Two equal bevel gears turn a robot's wrist drive through 90° at a ratio of 1:1. Design the gear so that one piece serves both shafts; that makes 800 a year.

Distances are from the point where the axes cross. Each shaft has a 25 mm seat, m5, with a key of 5 × 5 × 16 mm, and a face to rest against at 55 mm. One seat ends at 37 mm, the other at 33 mm. Around the second shaft sits a reducer, which from 31 mm on leaves a 40 mm bore for the hub. The mesh must be adjustable when the wrist is built. The gear goes in through a 56 mm bore.

A smaller bevel pair works around the same crossing point. Its teeth reach out to a cone distance of 25.5 mm, and one of its shafts passes through the middle of one of yours. The smaller gear on that shaft has a flat back, 29.6 mm across, at 21.18 mm; its hub and a thrust bearing, up to 21 mm across, reach into your gear's bore.

Peak torque is 16 Nm in both directions, at up to 4,000 rpm, in grease. Little play is wanted, since it shows at the tool.

Bore and smaller pair fix the space between them. With 26 teeth of module 2 the gear measures 54.8 mm over its tips and passes the 56 mm bore. Its outer cone distance is 36.8 mm. A tooth width of 8 mm ends at 28.8 mm, 3.3 mm clear of the smaller gears' teeth. The gears come closest on the shared axis: this one's front face lies at 22.83 mm, 1.65 mm from the smaller one's back.

At mid-tooth 16 Nm makes 16 / 0.0232 = 690 N, or about 130 MPa at the root. Case-hardened 16MnCr5 takes that and the wear.

A 36 mm hub reaches back to 54.5 mm. The last 0.5 mm is for a shim, which the fitter picks to set the mesh. The bore is ground, and the gear is shrunk onto its seat with the key as a backup.

The blank is turned and the keyway broached. The straight teeth are milled gap by gap, which is slow but needs no bevel-gear machine. After hardening the gears are lapped in pairs, to 0.05 module of play.

The part in build123d (millimetres):

```python
"""Large mitre."""

import math
from dataclasses import dataclass
from functools import cache
from build123d import *

KEY = {10: (3, 3, 14, 1.8, 1.4), 12: (4, 4, 14, 2.5, 1.8), 22: (6, 6, 32, 3.5, 2.8), 24: (8, 7, 32, 4, 3.3), 25: (5, 5, 16, 3, 2.3), 32: (10, 8, 32, 5, 3.3)}  # DIN 6885 by shaft (the 25 tube takes a smaller key): wide, high, long, deep in shaft and hub


def polar(r, angle, centre=(0, 0)):
    return centre[0] + r * math.cos(math.radians(angle)), centre[1] + r * math.sin(math.radians(angle))


def broken(profile, size):
    """A turned section (r, z) with its square outer corners chamfered."""
    turn = sum(a[0] * b[1] - a[1] * b[0] for a, b in zip(profile, profile[1:] + profile[:1]))
    points = []
    for before, p, after in zip(profile[-1:] + profile, profile, profile[1:] + profile[:1]):
        a, b = Vector(before) - Vector(p), Vector(after) - Vector(p)
        c = min(size, math.floor(4 * min(a.length, b.length)) / 10)
        if c and p[0] and abs(a.dot(b)) < 1e-6 and b.cross(a).Z * turn > 0:
            points += [tuple(Vector(p) + way.normalized() * c)[:2] for way in (a, b)]
        else:
            points.append(p)
    return points


def turned(profile, lead=0.5):
    """The section (r, z) revolved about z, with lead-in chamfers."""
    with BuildPart() as body:
        with BuildSketch(Plane.XZ):
            with BuildLine():
                Polyline(*broken(profile, lead), close=True)
            make_face()
        revolve(axis=Axis.Z)
    return body.part


MITRE_MODULE = 2
LARGE_MITRE_Z = 26


def keyway(d):
    with BuildPart() as slot:
        Box(d / 2 + KEY[d][4], KEY[d][0], 1200, align=(Align.MIN, Align.CENTER, Align.CENTER))
    return slot.part


PRESSURE_ANGLE = math.radians(20)
BACKLASH = 0.05
SHIM = 0.5  # behind each mitre gear; the fitter picks it in steps of 0.1 to set the mesh


def half_tooth(module, teeth, r):
    """Half the angle of an involute tooth at radius r, in degrees."""
    def involute(angle):
        return math.tan(angle) - angle

    base = module * teeth / 2 * math.cos(PRESSURE_ANGLE)
    return math.degrees((math.pi / 2 - BACKLASH / 2) / teeth + involute(PRESSURE_ANGLE) - involute(math.acos(min(base / r, 1))))


@dataclass
class Mitre:
    """A straight mitre gear with its apex at the origin."""
    teeth: int
    face: float
    bore: float
    hub_d: float
    back: float

    def toe(self):
        """The small end of the teeth as a share of the large end."""
        return 1 - self.face / (MITRE_MODULE * self.teeth / math.sqrt(2))

    def heel(self, height):
        """(r, z) on the back cone, so high above the pitch circle."""
        pitch = MITRE_MODULE * self.teeth / 2
        return pitch + height / math.sqrt(2), pitch - height / math.sqrt(2)

    def section(self):
        tip, rim = self.heel(MITRE_MODULE), self.heel(-2.25 * MITRE_MODULE)
        dish, nose = ((r * self.toe(), z * self.toe()) for r, z in (rim, tip))
        return [(self.bore / 2, dish[1]), dish, nose, tip, rim, (self.hub_d / 2, rim[1]), (self.hub_d / 2, self.back), (self.bore / 2, self.back)]

    def flank(self, count=5):
        """One side of the gap that lies on +x, from root to tip, at the heel: the involute of the back cone's spur gear."""
        teeth = self.teeth * math.sqrt(2)
        pitch, points = MITRE_MODULE * teeth / 2, []
        for k in range(count):
            r = pitch + MITRE_MODULE * (2.4 * k / (count - 1) - 1.2)
            up, across = polar(r, 180 / teeth - half_tooth(MITRE_MODULE, teeth, r))
            x, z = self.heel(up - pitch)
            points.append(Vector(x, across, z))
        return points


LARGE_MITRE = Mitre(LARGE_MITRE_Z, 8, 25, 36, 55 - SHIM)


def mitre_gear(gear):
    def profile(share):
        sides = [[Vector(p.X, side * p.Y, p.Z) * share for p in gear.flank()] for side in (-1, 1)]
        return Face(Wire([*(Edge.make_spline(side) for side in sides), *(Edge.make_line(sides[0][k], sides[1][k]) for k in (0, -1))]))

    with BuildPart() as wheel:
        add(turned(gear.section()))
        gap = loft([profile(0.45), profile(1.1)], ruled=True, mode=Mode.PRIVATE)
        add([Rot(0, 0, 360 * (k + 0.5) / gear.teeth) * gap for k in range(gear.teeth)], mode=Mode.SUBTRACT)
        add(keyway(gear.bore), mode=Mode.SUBTRACT)
    return wheel.part


@cache
def make_large_mitre():
    return mitre_gear(LARGE_MITRE)


result = make_large_mitre()
```
